Job: carry a spindle housing on two guide blocks that run up and down one rail.

Datum: centre of the lower block's front face; y toward the spindle, z up.

- Blocks at z 0 and 36, 27 mm wide; M3 threads, 3.5 mm deep, at y ±10 and 7.5 mm above and below each centre.
- The housing's flat rear face is 13 mm ahead of the blocks' face, from y -2 to 70 and z -104.5 to -33.5. The spindle's axis is at y 34, 38 mm ahead of the datum.
- The drive nut on the housing bears the weight, 64 N, at y 26, 1 mm ahead. With its plate and screws it fills y 11 and beyond from z -33.5 to -18.5. Its barrel above, 18 mm thick, and the drive screw below, 8 mm thick, run on along the same axis. From z 3.5 up, a fixed bracket stands at y 14, and from z 54.5 up at y 6.5.
- On the other side keep within y -10 below z -17, and y -14.5 above.
- A sheet cover is screwed to the edge at y -2, z -97.5, 9.5 mm ahead of the datum.

200 needed yearly.

The space between blocks and housing sets the thickness at 13 mm, so a flat plate fits. It is aluminium, because the motor lifts its weight too, and is milled from both sides. Its inside corners all have a radius of 3.5 mm, which a 6 mm cutter can mill. A radius of only 1 mm at y 9.5, z -15.5 would take a 2 mm cutter through 13 mm of metal; the larger one leaves 0.1 mm more metal there, still clear of the nut.

The upper part covers both blocks and takes eight M3 screws. The lower part lies behind the housing, with two M5 screws sunk from the rear and two 4 mm dowels between them. An M3 thread in the edge takes the cover.

Between them the drive nut leaves room only for a neck 18.5 mm wide. The nut bears the weight 37 mm behind the spindle and 8 mm beside it, so the neck takes 2.4 and 0.5 N m. Over section moduli of 521 and 742 mm³ that is 4.5 + 0.7, about 5 MPa, far below what the alloy bears.

Blocks 36 mm apart take 64 N x 37 mm / 36 mm = 66 N each, one pulled and one pressed.

CAD program (build123d, mm):

```python
"""Z slide. The brief's datum lies at (23, -34, 89.5) here; x points ahead, from the blocks to the housing."""

import math
from collections import namedtuple
from build123d import *

Rail = namedtuple("Rail", "width height pitch stack gap block_w block_l along across deep")
RAIL_12 = Rail(12, 8, 25, 13, 3, 27, 34.7, 15, 20, 3.5)  # miniature profile rail 12
THIN = 1
FRONT = (1, 0, 0)
BACK = (-1, 0, 0)
FAR = (0, 1, 0)
NEAR = (0, -1, 0)
BOTH = (-1, 1)
PITCH = {3: 0.5, 4: 0.7, 5: 0.8, 6: 1, 8: 1.25}
TAP_DRILL = {3: 2.5, 4: 3.3, 5: 4.2, 6: 5, 8: 6.8}
CLEARANCE = {3: 3.4, 4: 4.5, 5: 5.5, 6: 6.6, 8: 9}
COUNTERBORE = {3: 6.5, 4: 8, 5: 9.5, 8: 15}
CAP = "ISO4762"
BUTTON = "ISO7380"
Screws = namedtuple("Screws", "kind m length places")


def facing(way, *points):
    """Places whose z axis points the given way."""
    return [Plane(origin=p, x_dir=FAR if abs(way[0]) > 0.99 else None if 0 < abs(way[0]) else FRONT, z_dir=way).location for p in points]


def screws(kind, m, length, way, points, *more):
    """A set of screws: the heads bear at the points and look the given way."""
    return Screws(kind, m, length, facing(way, *points) + [p for w, ps in zip(more[::2], more[1::2]) for p in facing(w, *ps)])


HEAD_PLATE_T = 10
SLIDE_NOSE = ((67, 37), (96, 22))
Z_RAIL_Y = -34
Z_BLOCKS = (89.5, 125.5)
SLIDE_X = (HEAD_PLATE_T + RAIL_12.stack, 36)
Z_BLOCK_SCREWS = screws(CAP, 3, 16, FRONT, [(SLIDE_X[1], Z_RAIL_Y + a * RAIL_12.across / 2, z + b * RAIL_12.along / 2) for z in Z_BLOCKS for a in BOTH for b in BOTH])
SLIDE_SCREWS = screws(CAP, 5, 16, BACK, [(SLIDE_X[0] + 5.5, -25, z) for z in (3, 36)])
SLIDE_DOWELS = facing(BACK, *[(SLIDE_X[1], -25, z) for z in (14, 25)])
SLIDE_COVER_SCREWS = screws(BUTTON, 3, 6, NEAR, [(x, -SLIDE_NOSE[0][1], z) for x, z in ((32.5, -8), (58, 48))], FAR, [(x, SLIDE_NOSE[0][1], z) for x, z in ((42, -8), (58, 48))])
SUB = Mode.SUBTRACT


def corner_arc(before, at, after, r):
    a, b = (before - at).normalized(), (after - at).normalized()
    half = math.radians(a.get_angle(b)) / 2
    return at + a * (r / math.tan(half)), at + (a + b).normalized() * (r / math.sin(half) - r), at + b * (r / math.tan(half))


def outline(*corners, r=0):
    """A sketch through corners (u, v), or (u, v, radius) where one is rounded otherwise than by r."""
    points = [Vector(c[0], c[1]) for c in corners]
    arcs = [corner_arc(points[k - 1], p, points[(k + 1) % len(points)], radius) if (radius := c[2] if len(c) > 2 else r) else (p,) for k, (p, c) in enumerate(zip(points, corners))]
    edges = []
    for arc, following in zip(arcs, arcs[1:] + arcs[:1]):
        if len(arc) > 1:
            edges.append(Edge.make_three_point_arc(*arc))
        if (arc[-1] - following[0]).length > 1e-6:
            edges.append(Edge.make_line(arc[-1], following[0]))
    face = Face(Wire(edges))
    return face if face.normal_at().Z > 0 else -face


def prism(axis, sketch, span, mode=Mode.ADD, at=Location()):
    """Extrudes a sketch along "x" (drawn in y, z), "y" (drawn in x, z) or "z" (drawn in x, y)."""
    low, high = sorted(span)
    plane = Plane(at * {"x": Plane.YZ.offset(low), "y": Plane.XZ.offset(-high), "z": Plane.XY.offset(low)}[axis].location)
    extrude(plane.location * sketch, amount=high - low, dir=plane.z_dir, mode=mode)


def holes(places, d, depth, start=0, mode=SUB):
    """Holes along each place's -z, from `start` to `depth` below it."""
    with Locations(*[p * Pos(0, 0, -(start + depth) / 2) for p in places]):
        Cylinder(d / 2, depth - start, mode=mode)


def threads(places, m, depth, start=0, through=False):
    """Tapped holes; a blind one is drilled three pitches deeper than its thread."""
    holes(places, m, depth, start)
    if not through:
        holes(places, TAP_DRILL[m], depth + 3 * PITCH[m], start)


def tapped(group, start, through=0):
    """The threads for a set of screws, from `start` under their heads; `through`: where they come out."""
    threads(group.places, group.m, through or group.length + math.ceil(1.5 * PITCH[group.m]), start, bool(through))


def cleared(group, grip, sunk=0):
    """Clearance holes through `grip` under the heads, with counterbores if the heads are sunk."""
    holes(group.places, CLEARANCE[group.m], grip)
    if sunk:
        holes(group.places, COUNTERBORE[group.m], 0, -sunk)


def some(group, *which):
    return group._replace(places=[group.places[k] for k in which])


with BuildPart() as slide:
    y, top = 1 - SLIDE_NOSE[0][1], Z_BLOCKS[1] + 17.5
    shape = outline((y, -13), (-15, -13), (-15, 54), (-24.5, 54, 3.5), (-24.5, 74, 3.5), (-20.5, 80), (-20.5, top), (-48, top), (-48, 78), (-43, 73, 3.5), (-43, 46), (y, 38, 3.5), r=1)
    prism("x", shape, SLIDE_X)
    thickness = SLIDE_X[1] - SLIDE_X[0]
    cleared(Z_BLOCK_SCREWS, thickness)
    cleared(SLIDE_SCREWS, thickness - 5.5, sunk=5.5)
    holes(SLIDE_DOWELS, 4.02, 0, -thickness)
    tapped(some(SLIDE_COVER_SCREWS, 0), THIN)

result = slide.part
```
